The two large faces of a cold heat exchanger need insulating after its pipes have been brazed on, so that they don't sweat in a room at 25 °C and 60 % humidity; the metal may be at 0 °C. Each face is 100 mm wide and 290 mm high, with 10 mm radii at its top corners and a straight plastic block along its full lower edge, and from its centre three connections, 28 mm in diameter and 22 mm tall, stand at (25, 120), (25, −120) and (−25, −120), some already carrying 22 mm pipes. That is the front face, seen from outside; the rear face is its mirror image. Two pieces per dryer make 2,000 a year.

The pad must go on around pipes that are already fixed, and seal against moist air. Closed-cell rubber foam does both, if it is glued to the metal and its slits are glued shut, and a steel-rule die cuts it from sheet.

Thickness follows from sweating. With 10 mm of foam (0.036 W/mK) and 8 W/m²K at the surface, the outside is at 25 − 25 × 0.125 / 0.403 = 17.2 °C, just above the dew point of 16.7 °C. With 5 mm it would be 13 °C and drip.

The outline follows the face: 10 mm radii at the top, square corners at the bottom to meet the plastic block. The holes are 27 mm, so the foam grips the 28 mm connections. A slit runs from each hole to the nearest long edge, and the pad opens there to pass the pipe. Each slit is a single knife cut that takes out no foam, and its two faces are glued together once the pad is on. A slit 1 mm wide would leave a strip of cold metal, 1 mm wide and 11 mm long, open to the room, where it would sweat. The program draws the cut 0.01 mm wide, only to show where the die's single rule runs. At least 11.5 mm of foam remains between hole and edge, more than its thickness, so the die cuts it cleanly. The rear face takes the same pad turned over, so the sheet must come without an adhesive backing, and the glue is brushed on at assembly.

The part in FreeCAD (millimetres):

```python
"""Exchanger pad."""

import FreeCAD as App
import Part
from FreeCAD import Vector

LEAF = (100, 290)
LEAF_R = 10
GALLERY = (25, 120)
STUB_D = 28
FOAM = 10
CUT = 0.01  # a knife cut, which takes out no foam; drawn this wide only to show its line
SIDES = (1, -1)


def four(x, y):
    return [(a * x, b * y) for b in SIDES for a in SIDES]


GALLERIES = four(*GALLERY)
MOUTHS = [GALLERIES[0], *GALLERIES[2:]]

holes = [
    Part.makeCylinder(STUB_D / 2 - 0.5, FOAM, Vector(x, y, 0))  # it grips the stubs
    for x, y in MOUTHS
]
slits = [
    Part.makeBox(2 * GALLERY[0], CUT, FOAM, Vector(2 * x - GALLERY[0], y - CUT / 2, 0))
    for x, y in MOUTHS  # slits, to pass the brazed pipes
]

pad = Part.makeBox(LEAF[0], LEAF[1], FOAM, Vector(-LEAF[0] / 2, -LEAF[1] / 2, 0))
corners = [
    e for e in pad.Edges
    if e.BoundBox.ZLength > FOAM / 2 and e.BoundBox.YMin > 0
]
pad = pad.makeFillet(LEAF_R, corners)
pad = pad.cut(holes).cut(slits)

result = pad
Part.show(result)
```
